Two joints of a servo motor's power connector must keep out coolant to IP65: elbow to housing, and socket to elbow. The same seal serves both, so 6,000 are needed a year.

Each joint, measured from its centre:
- Flat metal faces, 41 mm square.
- Four M3 screws on a 31.5 mm square. Each passes through a steel stop, 6 mm outside and 1.2 mm high, which sets the gap between the faces and carries earth current. The seal must leave the stops bare.
- An opening for the leads. In the elbow's foot it is round, 27.5 mm in diameter. In the elbow's mouth, toward the socket, it is 29 mm wide and high, with corners of 13.5 mm radius below and 7 mm above. At the socket, a tail 27.5 mm in diameter passes through it.

The housing reaches about 95 °C, and the coolant contains oil. The screws can't be retightened in service, so the squeeze must not depend on how hard they are pulled up.

With the stops fixing the gap at 1.2 mm, thickness alone decides the squeeze. A sheet of 1.5 mm is pressed by a fifth, whatever the screws' torque. NBR stands the oil and the temperature.

The outline follows the faces: 41 mm square with 3 mm corners. A 28.5 mm opening clears the socket's tail by 0.5 mm all round. Four 6 mm holes fit round the stops, so these touch metal on both sides and also locate the seal while the joint is put together.

Between the opening and each hole 5 mm of rubber remains, and 1.75 mm outside the holes. At the two upper corners of the elbow's mouth the metal ends sooner: the opening reaches 17.6 mm from the centre and the hole begins at 19.3 mm, so only 1.7 mm of the rubber is pressed between the faces. That strip gets the full squeeze and still closes the way from screw to leads, but it is the narrowest part of the seal. Everything is a plain cut through flat sheet, so a steel-rule die makes it in one stroke. It has no right or wrong side.

The part in build123d (millimetres):

```python
"""Gasket."""

from build123d import *

ELBOW_SQUARE = 41
ELBOW_PITCH = 31.5
SQUARE_R = 3
GASKET_T = 1.5
GASKET_BORE = 28.5
GASKET_HOLE = 6


def square_of(pitch):
    return [(sx * pitch / 2, sy * pitch / 2) for sx, sy in ((1, 1), (-1, 1), (-1, -1), (1, -1))]


def flange_square(bore, hole):
    with BuildSketch() as shape:
        RectangleRounded(ELBOW_SQUARE, ELBOW_SQUARE, SQUARE_R)
        Circle(bore / 2, mode=Mode.SUBTRACT)
        with Locations(*square_of(ELBOW_PITCH)):
            Circle(hole / 2, mode=Mode.SUBTRACT)
    return shape.sketch


with BuildPart() as gasket:
    extrude(flange_square(GASKET_BORE, GASKET_HOLE), GASKET_T)

result = gasket.part
```
